- This ring locks a drone arm's hinge straight, by hand and without tools, and frees it for folding.
- Datum: the inner end of the male thread on the fixed half; distances run outward along the arm.
- Fixed half: thread M37 x 1 from 0 to 7 mm, then 35.5 mm diameter up to its end face at 19.5 mm.
- Moving half: 35.5 mm diameter from that face to a shoulder at 23 mm, then a 33 mm sleeve.
- Locked, it must press the two faces together. Rotor lift bends the joint with up to 15.5 N m.
- Freed, it must lie wholly between 26.5 mm and a rivet head at 56 mm, and stay there by the drag of an O-ring, 33 x 1.5 mm. Any nearer the hinge, a ring of 41 mm diameter strikes the fixed half's thread before the arm is folded by its full 120°.
- Wet gloves, dust and spray mist.
- Needed: 2,000 a year.

15.5 N m across a 35.5 mm face puts about 440 N on the collar's far side. That is little for a ring this size, so 6061-T6 will do. It is turned from bar, and ten shallow flutes are milled for grip with wet gloves.

An 8 mm female thread covers the whole male one, with a relief groove behind it for the tool. The bore of 35.9 mm then clears both halves. At 23 mm it steps in to 33.2 mm, and this lip pulls on the shoulder while it still slides on the sleeve.

The lip holds the O-ring in a groove of 35.6 mm diameter. That leaves 1.3 mm for a 1.5 mm ring, enough drag to keep the collar in place. At 29 mm long it fits the 29.5 mm that the fold leaves free, with only 0.5 mm to spare, so it must be pushed right up to the rivet before the arm is folded. The outside is 41 mm, and 1.2 mm of wall remains between flute and thread.

CAD program (CadQuery, mm):

```python
"""Lock collar."""

import cadquery as cq

FOLD_THREAD = 37
THREAD_FROM = -16
FLANGE_TO = 7
COLLAR_D = 41
COLLAR_L = 29
COLLAR_NECK_D = 38.6
COLLAR_GRIP_L = 24
COLLAR_BORE, COLLAR_LIP_D, COLLAR_THREAD_L, COLLAR_RELIEF = 35.9, 33.2, 8, (37.2, 2)
COLLAR_GROOVE, COLLAR_GROOVE_Z = (35.6, 2), 25
FLUTES, FLUTE_R, FLUTE_DEPTH = 10, 6, 0.8

COLLAR_LIP_Z = FLANGE_TO - THREAD_FROM
COLLAR_OUTSIDE = [
    (COLLAR_D / 2 - 0.8, 0),
    (COLLAR_D / 2, 0.8),
    (COLLAR_D / 2, COLLAR_GRIP_L - 1.2),
    (COLLAR_NECK_D / 2, COLLAR_GRIP_L),
    (COLLAR_NECK_D / 2, COLLAR_L - 1),
    (COLLAR_NECK_D / 2 - 1, COLLAR_L),
]
COLLAR_INSIDE = [
    (COLLAR_LIP_D / 2, COLLAR_L),
    (COLLAR_LIP_D / 2, COLLAR_LIP_Z),
    (COLLAR_BORE / 2, COLLAR_LIP_Z),
    (COLLAR_BORE / 2, COLLAR_THREAD_L),
    (FOLD_THREAD / 2, COLLAR_THREAD_L),
    (FOLD_THREAD / 2, 0),
]

collar = (
    cq.Workplane("XZ")
    .polyline(COLLAR_OUTSIDE + COLLAR_INSIDE)
    .close()
    .revolve(360, (0, 0), (0, 1))
)

for z, (d, width) in ((COLLAR_THREAD_L, COLLAR_RELIEF), (COLLAR_GROOVE_Z, COLLAR_GROOVE)):
    collar = collar.cut(cq.Workplane("XY", origin=(0, 0, z)).circle(d / 2).extrude(width))

flutes = (
    cq.Workplane("XY")
    .polarArray(COLLAR_D / 2 + FLUTE_R - FLUTE_DEPTH, 0, 360, FLUTES)
    .circle(FLUTE_R)
    .extrude(COLLAR_L)
)

result = collar.cut(flutes)
```
